A cable chain follows a lift carriage, and its moving end needs a support. The carriage's flat side is 297 mm high and reaches 58 mm to either side of the column's axis. Heights count from its lower edge, widths from that axis.

Available on the carriage: two M5 threads at (23, 225) and (23, 250). A screw head 14 mm across sits at (2, 210).

The chain's end link is 24 mm wide and 40 mm high, with its centre at (93, 300) and its back in the plane of the carriage's side. It takes two M3 screws, 20 mm apart in height. The chain leaves it downwards and must be free to bow backwards from the link's mouth at 280.

Expect 10 N from the chain in any direction. 150 a year.

The link hangs beside the carriage in the plane of its side, so a flat plate is enough and needs no bend. I laser-cut it from 2 mm sheet and zinc-plate it.

The plate starts at 12 mm, which clears the neighbouring screw head by 3 mm. It covers both M5 threads and then reaches out past the carriage's edge. Out there its lower edge lies at 280, level with the link's mouth, so nothing stands behind the chain where it bows. Behind the link the plate is 26 mm wide, 1 mm more than the link on each side.

The weakest place is the neck between carriage and link, 17 mm high. With 10 N square to the plate, 35 mm away, it bends with 0.35 N m, or 31 MPa. The holes are plain clearance holes, 5.5 and 3.4 mm.

The model, in FreeCAD:

```python
"""Loop plate. Beyond the shell it ends at the link's mouth, so that the chain can curve away from there."""

import math
import FreeCAD as App
import Part
from FreeCAD import Vector

CHANNEL_Y = 93
SLIDER = 116
SLIDER_H = 297
LOOP_PLATE_T, LOOP_EDGE, LOOP_Z = 2, 11, 300  # carries the cable chain's moving end
LOOP_SCREWS = [(23, 225), (23, 250)]
LOOP_END = (16, 24, 40)
LOOP_HOLES = 20
CLEAR = {3: 3.4, 4: 4.5, 5: 5.5, 6: 6.6, 8: 9}


def outline(*corners):
    """A face through corners (x, y), or (x, y, radius) where it is rounded."""
    points, turns, edges = [Vector(c[0], c[1], 0) for c in corners], [], []
    for k, (corner, p) in enumerate(zip(corners, points)):
        a, b = (points[k - 1] - p).normalize(), (points[(k + 1) % len(points)] - p).normalize()
        r, half = corner[2] if len(corner) > 2 else 0, a.getAngle(b) / 2
        back = r / math.tan(half)
        turns.append((p + a * back, p + (a + b).normalize() * (r / math.sin(half) - r), p + b * back) if r else (p, None, p))
    for (start, middle, end), following in zip(turns, turns[1:] + turns[:1]):
        if middle is not None:
            edges.append(Part.Arc(start, middle, end).toShape())
        if (following[0] - end).Length > 1e-6:
            edges.append(Part.LineSegment(end, following[0]).toShape())
    return Part.Face(Part.Wire(edges))


def drill(shape, d, places):
    """Holes square to the plate, right through it."""
    return shape.cut([Part.makeCylinder(d / 2, LOOP_PLATE_T + 2, Vector(x, y, -1)) for x, y in places])


near, low = (v - LOOP_EDGE for v in LOOP_SCREWS[0])
side, mouth, top = LOOP_END[1] / 2 + 1, LOOP_Z - LOOP_END[2] / 2, LOOP_Z + LOOP_END[2] / 2
plate = outline((near, low, 6), (SLIDER / 2, low, 6), (SLIDER / 2, mouth, 6), (CHANNEL_Y + side, mouth, 3), (CHANNEL_Y + side, top, 3), (CHANNEL_Y - side, top, 3),
                (CHANNEL_Y - side, SLIDER_H, 4), (near, SLIDER_H, 6)).extrude(Vector(0, 0, LOOP_PLATE_T))
plate = drill(plate, CLEAR[5], LOOP_SCREWS)
plate = drill(plate, CLEAR[3], [(CHANNEL_Y, LOOP_Z + k * LOOP_HOLES / 2) for k in (-1, 1)])

result = plate
Part.show(result)
```
